A lift carriage must land on an adjustable stop. This part is the stop's inner half, the piece that the carriage meets.

It lies against the inside of a vertical sheet wall, 1.9 mm thick with a 4.5 mm vertical slot. An M4 clamping stud and an M4 guide pin, 12 mm above it, pass from this part through the slot into an outer block. Datum: the stud's axis at the wall's inner face.

The carriage comes down with a 4 mm thick leg, 11.6 to 15.6 mm from the wall. It must land 11 mm below the datum. The leg overlaps the stud's vertical centre plane by at least 4 mm to each side. The motor can press with 450 N before it stalls. The air may carry solvent vapour and damp. 3,000 a year.

The carriage pushes down on a point well off the wall, so the part is a small bracket loaded in bending. I laser cut it from 3.04 mm S235, fold one ledge and zinc plate it.

The ledge projects 17 mm, which takes the leg's full thickness with 1.4 mm to spare. Its upper face lies 11 mm below the stud. The bracket is 26 mm wide. With the load at the leg's far edge, the section through the lower hole sees 450 N x 14.1 mm / 33.9 mm³ = 187 MPa, below the steel's 235 MPa yield. A 16 mm bracket has only 18.5 mm³ there and sees 343 MPa: it can bend before the motor stalls.

Two 4 mm holes, 12 mm apart, take clinched studs, so nobody has to hold a screw head behind the wall. Two studs in one slot also keep the bracket from turning under the off-centre load. The upright continues 8 mm above the upper stud and gives the clamp a flat face on the wall.

CAD program (OpenSCAD, mm):

```openscad
// Stop dog. The origin is the brief's datum; y points up and z away from the wall.

$fn = 96;
eps = 0.01;

PLATE = 3.04;

function polar(r, angle) = [r * cos(angle), r * sin(angle)];

LIFT_DOWN = 65;
SOCKET_TOP = 83;
BUSH_RIM = 1;
CARRIAGE_Z = SOCKET_TOP + BUSH_RIM + LIFT_DOWN;
STOP_Z = 160;
STOP_PIN = [0, 12];
DOG_W = 26;
DOG_H = 17;

ledge = STOP_Z - CARRIAGE_Z + PLATE;

function arc(centre, r, from, to) =
    let (steps = ceil($fn * abs(to - from) / 360))
    [for (i = [0 : steps]) centre + polar(r, from + (to - from) * i / steps)];

module holes(d, z0, z1, at = [[0, 0]]) {
    for (p = at)
        translate([p[0], p[1], z0 - eps])
            cylinder(d = d, h = z1 - z0 + 2 * eps);
}

// The plate and its flange, bent up at radius t, as a side profile (y, z).
module side(outside, end, height, t) {
    centre = [2 * t - outside, 2 * t];
    polygon(concat(
        arc(centre, 2 * t, 180, 270),
        [[end, 0], [end, t]],
        arc(centre, t, 270, 180),
        [[t - outside, height], [-outside, height]]
    ));
}

difference() {
    rotate([90, 0, 90])
        linear_extrude(height = DOG_W, center = true)
            side(ledge, STOP_PIN[1] + 8, DOG_H, PLATE);
    holes(4, 0, PLATE, [[0, 0], STOP_PIN]);
}
```
